An escapement on a feeder stands on a post, and this foot ties the post to the base plate. One per machine, 60 a year.

Datum: the middle of the post's lower end, y pointing to the rear. The post is 40 mm wide in x and 15 mm in y, with two M6 threads in its end at x = ±11. A second post is bolted to its front face, so the upright is 15 mm deeper toward the front; the foot should reach under it.

The 12 mm aluminium base plate has M6 threads at x = ±14, y = 24.5 and y = 86.5. Its top is flat, and nothing may stick out below the foot.

On assembly the escapement is set to a vibrating rail, so the foot must slide 5 mm each way in y and then lock. Afterwards someone may lean on the escapement with 100 N, 340 mm up, from any side. It must not shift.

The foot needs a sliding adjustment that locks hard, and a base wide enough for a sideways push. It is a 6061 plate, 50 × 125 × 12 mm, milled in two set-ups. It starts 22.5 mm in front of the datum, so it lies under both posts.

Four slots for M6, with 10 mm between end centres, give the 5 mm each way. At the end of travel a 12 mm washer still clears the post by 6 mm.

For the screws in the slots, the worst push is across the narrow side: 100 N × 340 mm = 34 N m. About the foot's edge, the far pair of screws, 39 mm away, carries about 400 N each, well below an M6's clamping force.

For the post's own two screws, a push along y is the worst. They sit 7.5 mm from the post's edge and carry 34 N m / 7.5 mm / 2 = 2.3 kN each. Tightened to 10 N m, each clamps with about 9 kN, and the joint starts to gape only at 2 × 9 kN × 15 mm / 6 = 45 N m, so it holds.

The post's screws come from below. Counterbores 11 mm wide and 6.5 mm deep sink their heads by 0.5 mm and leave 5.5 mm of plate under them.

CAD program (CadQuery, mm):

```python
"""Long post foot. Origin: the middle of its front lower edge, 22.5 mm in front of the brief's datum and 12 mm below it."""

import cadquery as cq

CLEAR = {3: 3.4, 4: 4.5, 5: 5.5, 6: 6.6, 8: 9, 10: 11, 12: 13.5}  # ISO 273, medium
COUNTERBORE = {4: 8, 5: 10, 6: 11, 8: 15}
POST_T = 15
POST_SCREW = 11
FOOT_W, FOOT_T, FOOT_L, FOOT_SCREW_X, FOOT_SCREW_YS, FOOT_TRAVEL = 50, 12, {"A": 125, "B": 64}, 14, {"A": (47, 109), "B": (47,)}, 10

FOOT_SCREWS = {s: [(x, y) for x in (-FOOT_SCREW_X, FOOT_SCREW_X) for y in FOOT_SCREW_YS[s]] for s in ("A", "B")}
POST_SCREWS = [(-POST_SCREW, 1.5 * POST_T), (POST_SCREW, 1.5 * POST_T)]
side = "A"

foot = (
    cq.Workplane("XY")
    .box(FOOT_W, FOOT_L[side], FOOT_T, centered=(True, False, False))
    .edges("|Z")
    .chamfer(2)
)
slots = (
    cq.Workplane("XY")
    .pushPoints(FOOT_SCREWS[side])
    .slot2D(FOOT_TRAVEL + CLEAR[6], CLEAR[6], 90)
    .extrude(FOOT_T)
)
holes = cq.Workplane("XY").pushPoints(POST_SCREWS).circle(CLEAR[6] / 2).extrude(FOOT_T)
counterbores = cq.Workplane("XY").pushPoints(POST_SCREWS).circle(COUNTERBORE[6] / 2).extrude(6 + 0.5)

result = foot.cut(slots).cut(holes).cut(counterbores)
```
